In a clockwork toy, one piece takes the drive from the spring's gear, turns the crankshaft and passes a faster motion on to the governor.

Levels are measured from the inner face of one wall; the other wall is at 5.15 mm.
- Crankshaft: 1.5 mm steel, with a knurled collar 2.0 mm in diameter from 2.80 to 4.80. This piece also sets the shaft's end play, 0.1 to 0.2 mm at each wall.
- Driver: acetal, 32 teeth, module 0.4, profile shift -0.3, axis 8.4 mm away, level 0.15 to 2.35. Above it stands a sleeve 3.8 mm in diameter.
- Driven: acetal, 9 teeth, module 0.3, shift +0.3, axis 6.45 mm away, level 2.35 to 3.95. On the same axis a wheel 8.2 mm in diameter turns from 3.95 to 4.85.
- All teeth have 20 degrees of pressure angle.
- Torque: 3 N mm in use, and 25 N mm when a child forces the knob backward with the feet held.

The centre distances give the teeth: 10 at module 0.4 for the driver, and 34 at module 0.3 for the governor's pinion. Both are moulded in one piece, so that no joint lies between them. Against acetal I choose PA6, since unlike plastics run better together.

The press fit sits only on the collar, in a hub 3.6 mm in diameter with 0.8 mm of wall. It clears the neighbouring wheel by about 0.5 mm. Under the pinion the bore slips on the shaft: the wall below the tooth roots is also just 0.8 mm, and hoop stress from a press fit would add to their bending. The collar's shoulder stops the gear, which is 4.85 mm long and leaves 0.15 mm at each wall.

At 25 N mm a pinion tooth bears 12.5 N. With a form factor of 0.3 that is 12.5/(2.2 × 0.4 × 0.3) = 47 MPa, close to the yield of moist nylon. This is the piece's weak spot, and needs a test.

The model, in build123d:

```python
"""Crank gear."""

import math
from functools import cache
from build123d import *

LIGHT_PRESS = 0.05  # the knurled collar is this much larger than its hole; a shoulder takes the pull
SLIP = 0.05  # play of what is only pushed home
FLOAT = 0.15  # end play at each end of a wheel
WALL = 1
ROOT_R = 0.3
MAIN_MODULE, MODULE, PRESSURE_ANGLE = 0.4, 0.3, 20  # the first mesh bears the spring and the hand, the others only the governor
SHIFT, PINION_ADDENDUM, DEDENDUM, BACKLASH = 0.3, 0.95, 1.4, 0.3  # in modules; the pinions gain what the wheels give up
CRANK_PINION = 10
CRANK_TEETH = 34
WHEEL_FACE, WHEEL_GAP = 0.9, 0.35
MAIN_FACE = 2.2
CRANK_HUB_D = 3.6
STRIP_W = 4.8
CASE_W = 13.4
CASE_WALL = 1.1
CRANK_D = 1.5
CRANK_COLLAR_D = 2
CRANK_COLLAR_L = 2


def polar(r, angle, about=(0, 0)):
    return about[0] + r * math.cos(math.radians(angle)), about[1] + r * math.sin(math.radians(angle))


OUTSIDE = CASE_W / 2
INSIDE = OUTSIDE - CASE_WALL
SPRING_ROOM = STRIP_W + 0.25
DIVIDER_AT = -INSIDE + SPRING_ROOM
GEARS_FROM, GEARS_TO = DIVIDER_AT + WALL + FLOAT, INSIDE - FLOAT
GEAR_ROOM = GEARS_TO - GEARS_FROM
SECOND_LEVEL = MAIN_FACE + WHEEL_GAP  # measured from GEARS_FROM
CRANK_COLLAR_AT = GEARS_TO - 0.2 - CRANK_COLLAR_L


def level(z):
    return Plane.XY.offset(z)


def gear_outline(teeth, module=MODULE):
    """Involute teeth, the first on +X."""
    pinion = teeth < 17
    shift = SHIFT if pinion else -SHIFT
    alpha, pitch_r = math.radians(PRESSURE_ANGLE), module * teeth / 2
    base_r = pitch_r * math.cos(alpha)
    tip_r = pitch_r + module * (shift + (PINION_ADDENDUM if pinion else 1))
    root_r = pitch_r + module * (shift - DEDENDUM)
    foot_r = root_r + module / 4  # below this the root is rounded
    start_r = max(base_r, foot_r)
    thickness = module * (math.pi / 2 + 2 * shift * math.tan(alpha) - BACKLASH * (1 if pinion else 2) / 3)

    def half(r):
        a = math.acos(min(base_r / r, 1))
        return math.degrees(thickness / (2 * pitch_r) + math.tan(alpha) - alpha - math.tan(a) + a)

    with BuildSketch() as outline:
        with BuildLine():
            for k in range(teeth):
                at, pitch = 360 * k / teeth, 360 / teeth
                for s in (-1, 1):
                    ThreePointArc(*[polar(r, at + s * half(r)) for r in (start_r, (start_r + tip_r) / 2, tip_r)])
                    if start_r > foot_r:
                        Line(polar(foot_r, at + s * half(start_r)), polar(start_r, at + s * half(start_r)))
                Line(polar(tip_r, at - half(tip_r)), polar(tip_r, at + half(tip_r)))
                ThreePointArc(polar(foot_r, at + half(start_r)), polar(root_r, at + pitch / 2), polar(foot_r, at + pitch - half(start_r)))
        make_face()
    return outline.sketch


def disc(d, *places):
    with BuildSketch() as discs:
        with Locations(*places or [(0, 0)]):
            Circle(d / 2)
    return discs.sketch


def circle_at(builder, d, z):
    return builder.edges().filter_by(GeomType.CIRCLE).filter_by(lambda e: abs(e.length - math.pi * d) < 0.01 and abs(e.center().Z - z) < 0.01)


@cache
def make_crank_gear():
    """Pinion and wheel in one. Its hub is pressed on the crankshaft's knurled collar up to the shoulder; under the pinion the bore is a slip fit.
    z = 0 is the pinion's free end, which stands at level 0.15 from the wall"""
    pinion, wheel = gear_outline(CRANK_PINION, MAIN_MODULE), gear_outline(CRANK_TEETH)
    with BuildPart() as gear:
        extrude(pinion, SECOND_LEVEL)
        extrude(level(SECOND_LEVEL) * wheel, WHEEL_FACE)
        extrude(level(SECOND_LEVEL) * disc(CRANK_HUB_D), GEAR_ROOM - SECOND_LEVEL)
        fillet(circle_at(gear, CRANK_HUB_D, SECOND_LEVEL + WHEEL_FACE), ROOT_R)
        with Locations((0, 0, GEAR_ROOM)):
            CounterSinkHole((CRANK_COLLAR_D - LIGHT_PRESS) / 2, CRANK_COLLAR_D / 2 + 0.2, GEARS_TO - CRANK_COLLAR_AT, 90)
            Hole((CRANK_D + SLIP) / 2, GEAR_ROOM)
    return gear.part


result = make_crank_gear()
```
